A mobile robot navigates by a laser scanner and a depth camera; one bracket holds both to its chassis plate. The origin is on the scanner's axis at the plate's underside, x forward, z up.

- Scanner: 150 g, 60 × 60 mm base at z = 64, four M3 threads at x, y = ±22. It is fitted from below with the bracket.
- Camera: 60 g, 78 × 25 mm and 20 mm deep, looking forward on the axis z = 34, M3 threads at y = ±22.5. A plug leaves the middle of its back.
- The camera's front stays behind a window whose inner face is at x = 58.8.
- The 4 mm plate has an opening from x = −50 to its front edge, y = ±51. M4 threads are at x = ±22, y = ±59; 5 mm dowels stand 4 mm down at x = 0, y = ±59.
- After removal, the scanner's heading returns within 0.4°.
- Jolts from door sills; indoor air.
- 300 a year.

Both sensors must come out downward through the plate's opening, so the bracket is a top hat whose feet lie against the plate's underside. It is laser cut and folded from 2 mm DC01 and powder coated. At 96 mm wide it clears the opening by 3 mm a side.

The heading comes from the dowels, not from the screws. One foot has a 5.3 mm hole, the other a slot of the same width. From one end of their play to the other, the heading shifts by 0.6/118 rad = 0.3°. The screw holes are 5.5 mm, so they don't fight the dowels.

An apron folded down from the front edge carries the camera. Its face is at x = 37, so a 20 mm camera ends at 57, 1.8 mm behind the window. A 20 mm notch, open to the apron's edge, lets the camera go in with its plug attached.

The model, in FreeCAD:

```python
"""Scanner stand."""

import math

import FreeCAD as App
import Part
from FreeCAD import Vector

SIDES = (-1, 1)  # right, left
BRACKET_T = 2
PLATE_T = 4
CLEAR = {3: 3.4, 4: 4.5, 6: 6.6}  # clearance holes
DOWEL_HOLE = 5.3
DOWEL_SLOT = 7.3
WINDOW_V = 30
STAND_H, STAND_L, STAND_W, STAND_FOOT, STAND_SCREWS = 60, 66, 96, 18, (44, 118)
STAND_DOWELS = [(0, s * STAND_SCREWS[1] / 2) for s in SIDES]
SCANNER_HOLES = (44, 44)
CAMERA_HOLES = 45
CAMERA_NOTCH = 20


def grid(pitch, x=0, y=0):
    """The four corners of a hole pattern."""
    return [(x + i * pitch[0] / 2, y + j * pitch[1] / 2) for i in SIDES for j in SIDES]


def fillet_polyline(points, radii):
    """The edges of an open polyline with rounded corners."""
    edges, start = [], points[0]
    for a, p, b, r in zip(points, points[1:], points[2:], radii):
        u, v = (a - p).normalize(), (b - p).normalize()
        half = u.getAngle(v) / 2
        first, last = p + u * (r / math.tan(half)), p + v * (r / math.tan(half))
        middle = p + (u + v).normalize() * (r / math.sin(half) - r)
        edges.append(Part.LineSegment(start, first).toShape())
        edges.append(Part.Arc(first, middle, last).toShape())
        start = last
    edges.append(Part.LineSegment(start, points[-1]).toShape())
    return edges


def folded(corners, t, r=None):
    """The section of a folded sheet: one face runs through the corners, and the metal lies to its left."""
    r, face = r or t, [Vector(x, y, 0) for x, y in corners]
    ways = [(b - a).normalize() for a, b in zip(face, face[1:])]
    lefts = [Vector(-w.y, w.x, 0) for w in ways]
    back = [p + (m + n) * (t / (1 + m.dot(n))) for p, m, n in zip(face, [lefts[0], *lefts], [*lefts, lefts[-1]])]
    outside = [u.cross(v).z > 0 for u, v in zip(ways, ways[1:])]
    edges = fillet_polyline(face, [r + t if o else r for o in outside])
    edges.append(Part.LineSegment(face[-1], back[-1]).toShape())
    edges += fillet_polyline(back[::-1], [r if o else r + t for o in outside][::-1])
    edges.append(Part.LineSegment(back[0], face[0]).toShape())
    return Part.Face(Part.Wire(edges))


def hat(width, height, foot):
    """The corners of a top-hat section that stands on its crown, feet up."""
    return [(width / 2 + foot, height), (width / 2, height), (width / 2, 0), (-width / 2, 0), (-width / 2, height), (-width / 2 - foot, height)][::-1]


def dowel_holes(places):
    """A hole for the first dowel of a pair, and a slot toward it for the second."""
    r = DOWEL_HOLE / 2
    hole = Part.Wire(Part.Circle(Vector(*places[0], 0), Vector(0, 0, 1), r).toShape())
    x, y = places[1]
    d = (DOWEL_SLOT - DOWEL_HOLE) / 2
    slot = Part.Wire([
        Part.LineSegment(Vector(x + r, y - d, 0), Vector(x + r, y + d, 0)).toShape(),
        Part.Arc(Vector(x + r, y + d, 0), Vector(x, y + d + r, 0), Vector(x - r, y + d, 0)).toShape(),
        Part.LineSegment(Vector(x - r, y + d, 0), Vector(x - r, y - d, 0)).toShape(),
        Part.Arc(Vector(x - r, y - d, 0), Vector(x, y - d - r, 0), Vector(x + r, y - d, 0)).toShape(),
    ])
    return [Part.Face(hole), Part.Face(slot)]


def make_scanner_stand():
    """Drawn feet up: the scanner sits on z = 0, the camera on the apron in front. Its feet lie under the chassis."""
    t, apron = BRACKET_T, STAND_L / 2 + 2 * BRACKET_T
    height = STAND_H + PLATE_T + t

    section = folded(hat(STAND_W, STAND_H + PLATE_T, STAND_FOOT), t)
    section.Placement = App.Placement(Vector(-STAND_L / 2, 0, 0), App.Rotation(Vector(1, 1, 1), 120))
    stand = section.extrude(Vector(STAND_L, 0, 0))

    half_width = CAMERA_HOLES / 2 + 10
    section = folded([(STAND_L / 2 - t, 0), (apron, 0), (apron, STAND_H - WINDOW_V + 12)], t)
    section.Placement = App.Placement(Vector(0, -half_width, 0), App.Rotation(Vector(1, 0, 0), 90))
    stand = stand.fuse(section.extrude(Vector(0, 2 * half_width, 0)))

    cuts = [Part.makeCylinder(CLEAR[3] / 2, height + 2 * t, Vector(x, y, -t)) for x, y in grid(SCANNER_HOLES)]
    cuts += [Part.makeCylinder(CLEAR[4] / 2 + 0.5, height + 2 * t, Vector(x, y, -t)) for x, y in grid(STAND_SCREWS)]
    cuts += [face.extrude(Vector(0, 0, height + t)) for face in dowel_holes(STAND_DOWELS)]

    notch = Part.makeBox(3 * t, CAMERA_NOTCH, 32, Vector(apron - 2 * t, -CAMERA_NOTCH / 2, STAND_H - WINDOW_V + 8 - 32 / 2))
    cuts.append(notch.makeFillet(3, [e for e in notch.Edges if e.BoundBox.XLength > 2 * t]))

    for s in SIDES:
        place = Vector(apron - 2 * t, s * CAMERA_HOLES / 2, STAND_H - WINDOW_V)
        cuts.append(Part.makeCylinder(CLEAR[3] / 2, 3 * t, place, Vector(1, 0, 0)))
    return stand.cut(cuts)


result = make_scanner_stand()
Part.show(result)
```
